Inside a closed barrel, three nested coil springs press on a plate that a rod pulls toward them. Design the plate. Datum: the outer spring's seat plane; "front" is the springs' side; sizes in mm.

- Springs, outside diameter and wire: 232 and 14, 196 and 12, 164 and 10. They must stay centred. The middle one seats 3 further front than the outer, the inner 6.
- Total force: 3.6 to 8.5 kN.
- The rod is 35, stepped to 24 at 38 in front. Its M24 thread runs from 22 in front to 11 behind, for a nut 36 across flats.
- Barrel bore 246. The plate also guides the rod there, on a split PTFE band 9.7 × 2.5.
- The barrel's closed end leaves 16 behind the datum.
- Air must pass as the plate moves 320.
- 200 a year.

Everything is round, so the plate is turned from a slice of S355 bar. Three steps, each 3 high, face the springs. Each centres one spring from inside with 1 mm of play, and the outer two also carry the next spring.

Only 16 is free behind, so the rim is 14 thick and the nut cannot stand out there. A hub rises 38 to meet the rod's shoulder, and the nut sits in a 56 recess under an 18 web.

The rim is 244 across, 1 clear of the bore all round, and a groove holds the PTFE band, so steel never rubs on the barrel. Six 20 mm holes between hub and inner spring let the air through.

Strength is easy: 8.5 kN on a mean spring radius of 95 bends the 23 thick root at radius 46 by about 16 MPa.

The part in FreeCAD (millimetres):

```python
"""Spring flange."""

import math
import FreeCAD as App
import Part
from FreeCAD import Vector

CAN_BORE_R = 123
ROD_THREAD = 24
PISTON = 14
PISTON_HUB = 38
SEAT_STEP = 3
GUIDE_RING, RING_PLAY = (9.7, 2.5), 0.1
SPRINGS = [(232, 14, 5.75, 698), (196, 12, 6.6, 665), (164, 10, 7.75, 658)]  # outer, wire, coils, free


def ring(circle, count, z=0):
    angles = [2 * math.pi * k / count for k in range(count)]
    return [Vector(circle / 2 * math.cos(a), circle / 2 * math.sin(a), z) for a in angles]


def turned(profile):
    """A solid of revolution about z from points (radius, z)."""
    points = [Vector(r, 0, z) for r, z in profile]
    face = Part.Face(Part.makePolygon(points + points[:1]))
    return face.revolve(Vector(0, 0, 0), Vector(0, 0, 1), 360)


def plain(places, d, depth):
    return [Part.makeCylinder(d / 2, depth, p, Vector(0, 0, -1)) for p in places]


def spring_steps(z, way):
    """The stepped seats, from the outer spring's inward: each step centres one spring and carries the next."""
    return [(outer / 2 - wire - 1, z + way * SEAT_STEP * (k + up))
            for k, (outer, wire, coils, free) in enumerate(SPRINGS) for up in (0, 1)]


PISTON_R, PISTON_WEB = CAN_BORE_R - 1, 18  # the web lies between the rod's shoulder and its nut
RING_R = CAN_BORE_R - RING_PLAY - GUIDE_RING[1]
RING_GROOVE = [-PISTON / 2 + side * (GUIDE_RING[0] / 2 + RING_PLAY) for side in (-1, 1)]
PISTON_PROFILE = [(ROD_THREAD / 2 + 0.05, PISTON_HUB - PISTON_WEB), (28, PISTON_HUB - PISTON_WEB), (28, -PISTON), (PISTON_R - 1, -PISTON), (PISTON_R, 1 - PISTON),
                  (PISTON_R, RING_GROOVE[0]), *[(RING_R, z) for z in RING_GROOVE], (PISTON_R, RING_GROOVE[1]), (PISTON_R, 0),
                  *spring_steps(0, 1), (46, 3 * SEAT_STEP), (40, PISTON_HUB), (ROD_THREAD / 2 + 0.05, PISTON_HUB)]
PISTON_VENTS = plain(ring(117, 6, z=3 * SEAT_STEP), 20, PISTON + 3 * SEAT_STEP)

result = turned(PISTON_PROFILE).cut(PISTON_VENTS)
Part.show(result)
```
